We need the white front half of a robot vacuum's rim, which yields when it touches furniture. Datum: floor under the robot's centre, x forward, z up, mm.

- Fixed rear rim: outside radius 167.5, crest z 78; 5.5 gap across x 0 at the outside, from where both its faces slant forward by 0.35 per mm inward.
- Fixed plate above: radius 151, underside z 73.9.
- Fixed deck behind, under the plate: edge radius 143, z 70.5 to 73.5; open round each post below, from x 112.5 forward and 11.7 to each side of the post's centre.
- Two fixed posts, 5.9 across, at x 124, y ±36, from z 66.8 to 69.3, under 12 mm washers fitted from above.
- Travel: 4 back, or 2.8 back with 2.8 sideways, against springs that push it forward.
- Sensor board below: four 2.2 screws at (152.3, ±14.7) and (108.4, ±106.5), seat z 61.6. Its two front receivers of the dock's infrared beams, either side of y 0, must not see each other's beam.
- Skirt: six 2.2 screws on radius 159.4 at ±14, ±48, ±78 degrees, seat z 57.5.
- A window fills the front below z 62, back to x 15.

Gloss finish, daily knocks, 300,000 a year.

A visible gloss shell that takes knocks at this volume points to ABS, injection moulded in a polished cavity. The rim repeats the rear half's 167.5 radius and z 78 crest. Its outer wall is 2.8 mm thick at the widest line and stops at z 62 to leave the window free; only the two end posts run on down, to z 27.

A 3 mm flange reaches in to radius 147.5 and slides under the plate with 0.4 mm to spare at rest, and 0.15 mm at full travel, where the rounded foot of the dish comes under the plate's edge. Two tabs, 17 mm wide and 2 mm thick, run on the posts. Their slots narrow at the rear to a rounded point of 3.05 mm radius, with 45 degree flanks, so a side knock also drives the bumper back and the return springs centre it. The flange is notched above each tab, which lets the mould pull straight.

Drafted bosses take the board's and skirt's screws. A 1.2 mm rib hangs to z 51 on the centre line, between the two receivers.

Thick roots would leave sink marks in the gloss. The skirt's pilot holes therefore run up to z 73.5, 2.3 mm under the gloss; if they ended at z 70.5, the bosses, 4.9 mm across, would be solid for 3.6 mm under a 2.2 mm wall. The rib's root is 57% of the 2.1 mm crest above it, where 60% is the usual limit and a 1.8 mm rib would come to 86%; its tip is 0.7 mm thick. The bosses are still 1.7 mm thick round their holes, nearly 80% of the wall above, so a groove 0.5 mm deep runs round each boss's root, in the wall's underside. It leaves 1.4 mm of wall at the thinnest point. Look for sink marks on the first mouldings, and for cracks at the grooves after knocks on the skirt.

White ABS also lets infrared through, so the bare rib would not keep the two beams apart. Aluminium tape covers one face of it.

The model, in CadQuery:

```python
"""Bumper."""

import math
import cadquery as cq

DRAFT = 1.0
TALL = 0.6
SMALL_PILOT = 1.7
SIDES = (1, -1)  # left, right


def both(*points):
    """Each point on the left, then on the right."""
    return [(x, s * y) for x, y in points for s in SIDES]


def polar(r, angle):
    return r * math.cos(math.radians(angle)), r * math.sin(math.radians(angle))


R, HEIGHT = 167.5, 79
DECK_Z, DECK_TOP = 70.5, 73.5  # the flat under the top plate
DISH_R, CREST_R, CREST_Z, EDGE_R = 155, 160.5, 78, 2.5
RIM_Z = CREST_Z - EDGE_R  # the widest line
RIM_IN = 164.7
SEAM_GAP, SEAM_SLANT = 5.5, 0.35
LIP_Z, POST_Z, POST_X = 62, 27, 15
FLANGE_R = 147.5
BUMP, SWAY = 4, 2.8  # the bumper gives straight back, or as far back as sideways
GUIDES, TAB_Z, TAB_W = both((124, 36)), 67, 17
CUP_R = 159.4
CUP_Z = 57.5
CUP_ANGLES = (-78, -48, -14, 14, 48, 78)
CUPS = [polar(CUP_R, a) for a in CUP_ANGLES]
EYE_R = 152
EYE_EDGES = (147, 156.7)
EYE_Z = 61.6
EYE_SCREWS = both(polar(EYE_R + 1, 5.5), polar(EYE_R, 44.5))


def oblong(x0, x1, y0, y1, z):
    """A rectangle at height z, ready to extrude."""
    return cq.Workplane("XY", origin=((x0 + x1) / 2, (y0 + y1) / 2, z)).rect(x1 - x0, y1 - y0)


def posts(points, z0, z1, d, draft=DRAFT):
    """Round posts from z0 to z1, d across at their tips."""
    high = abs(z1 - z0)
    root = d / 2 + high * math.tan(math.radians(draft))
    post = cq.Solid.makeCone(root, d / 2, high, cq.Vector(0, 0, z0), cq.Vector(0, 0, z1 - z0))
    return cq.Workplane("XY").pushPoints(points).eachpoint(lambda loc: post.moved(loc))


def holes(points, z0, z1, d):
    return cq.Workplane("XY", origin=(0, 0, z0)).pushPoints(points).circle(d / 2).extrude(z1 - z0)


def turn(*corners):
    """Revolves a profile of corners (r, z) about the upright axis; a third number rounds that corner."""
    points = [c[:2] for c in corners]
    profile = cq.Sketch().polygon(points + points[:1])
    for x, y, radius in (c for c in corners if len(c) == 3):
        profile = profile.vertices(cq.selectors.NearestToPointSelector((x, y, 0))).fillet(radius).reset()
    return (
        cq.Workplane("XZ")
        .placeSketch(profile)
        .revolve(360, (0, 0, 0), (0, 1, 0))
        .rotate((0, 0, 0), (0, 0, 1), 180)
    )


# The ring that the fixed rear rim and the bumper share, before its dish is sunk
lean = (RIM_Z - POST_Z) * math.tan(math.radians(TALL))
bumper = turn(
    (FLANGE_R, DECK_Z),
    (DISH_R + 0.9, DECK_Z),
    (CREST_R + 0.7, CREST_Z - 2.1),
    (RIM_IN, CREST_Z - 2.1),
    (RIM_IN + lean, POST_Z),
    (R - lean, POST_Z),
    (R, RIM_Z),
    (R, CREST_Z, EDGE_R - 0.1),
    (FLANGE_R, CREST_Z),
)

# Against sink marks, a groove 0.5 deep round each skirt boss: the wall is bored through, then closed again with a higher underside
bumper = bumper.cut(holes(CUPS, DECK_Z - 1, HEIGHT, 6.8))
bumper = bumper.union(
    turn(
        (DISH_R + 0.5, DECK_Z + 0.3),
        (CREST_R + 0.5, CREST_Z - 1.6),
        (RIM_IN - 0.7, CREST_Z - 1.6),
        (RIM_IN - 0.7, CREST_Z),
        (DISH_R + 0.5, CREST_Z),
    )
)
bumper = bumper.union(posts(CUPS, CREST_Z - 1.5, CUP_Z, 4.6, TALL))

# divides the two dock receivers, with aluminium tape on one face
bumper = bumper.union(
    oblong(EYE_EDGES[1] + 0.5, RIM_IN - 1.7, -0.6, 0.6, CREST_Z - 1.5)
    .extrude(EYE_Z - 10.5 - (CREST_Z - 1.5), taper=TALL)
)

dish = turn(
    (0, DECK_TOP),
    (DISH_R, DECK_TOP, 4),
    (CREST_R, CREST_Z - 0.1, 3),
    (R - EDGE_R - 0.6, CREST_Z + 0.05),
    (R - EDGE_R - 0.6, HEIGHT + 1),
    (0, HEIGHT + 1),
)
bumper = bumper.cut(dish)

# All that lies ahead of the two seams
seam = [(SEAM_GAP / 2 + SEAM_SLANT * (R - abs(y)), y) for y in (-180, -120, 120, 180)]
bumper = bumper.intersect(
    cq.Workplane("XY", origin=(0, 0, POST_Z - 1))
    .polyline(seam + [(200, 180), (200, -180)])
    .close()
    .extrude(HEIGHT - POST_Z + 1)
)
bumper = bumper.cut(
    oblong(-200, SEAM_GAP / 2 + 1.5, -200, 200, POST_Z - 1).extrude(DECK_Z - POST_Z + 1, taper=TALL)
)

# The skirt ends at the lip, save for a post at either end
post_angle = math.degrees(math.acos(POST_X / R))
below_lip = (
    cq.Workplane("XY", origin=(0, 0, POST_Z - 1))
    .polyline([(0, 0), polar(200, -post_angle), (200, -200), (200, 200), polar(200, post_angle)])
    .close()
    .extrude(LIP_Z - POST_Z + 1, taper=TALL)
    .cut(cq.Workplane("XY", origin=(0, 0, POST_Z - 2)).circle(RIM_IN - 1).extrude(LIP_Z - POST_Z + 3))
)
bumper = bumper.cut(below_lip)

# Slotted tabs and bosses
for x, y in GUIDES:
    bumper = bumper.cut(
        oblong(x - 8, 143, y - TAB_W / 2 - 1, y + TAB_W / 2 + 1, DECK_Z - 1)
        .extrude(DECK_TOP - DECK_Z + 2)
        .edges("|Z")
        .fillet(1.5)
    )
for x, y in GUIDES:
    bumper = bumper.union(
        oblong(x - 7, 145, y - TAB_W / 2, y + TAB_W / 2, TAB_Z).extrude(2).edges("|Z").fillet(1.5)
    )
    bumper = bumper.union(
        oblong(143, 145.5, y - TAB_W / 2, y + TAB_W / 2, TAB_Z).extrude(DECK_TOP - 0.3 - TAB_Z)
    )

# The room that a circle of the frame takes in the bumper, over all the bumper's travel
swept = (
    cq.Workplane("XY", origin=(0, 0, TAB_Z - 1))
    .polyline([(0, 0), (SWAY, -SWAY), (BUMP, 0), (SWAY, SWAY)])
    .close()
    .offset2D(3.05, "arc")
    .extrude(4)
)
for x, y in GUIDES:
    bumper = bumper.cut(swept.translate((x, y, 0)))  # the springs centre it in the slots' points

bumper = bumper.union(posts(EYE_SCREWS, DECK_Z + 0.5, EYE_Z, 4.6))
bumper = bumper.cut(holes(EYE_SCREWS, EYE_Z, DECK_Z - 0.5, SMALL_PILOT))
bumper = bumper.cut(posts(CUPS, CUP_Z, DECK_TOP, SMALL_PILOT - 0.26, TALL))  # they core the bosses right up to the wall

result = bumper
```
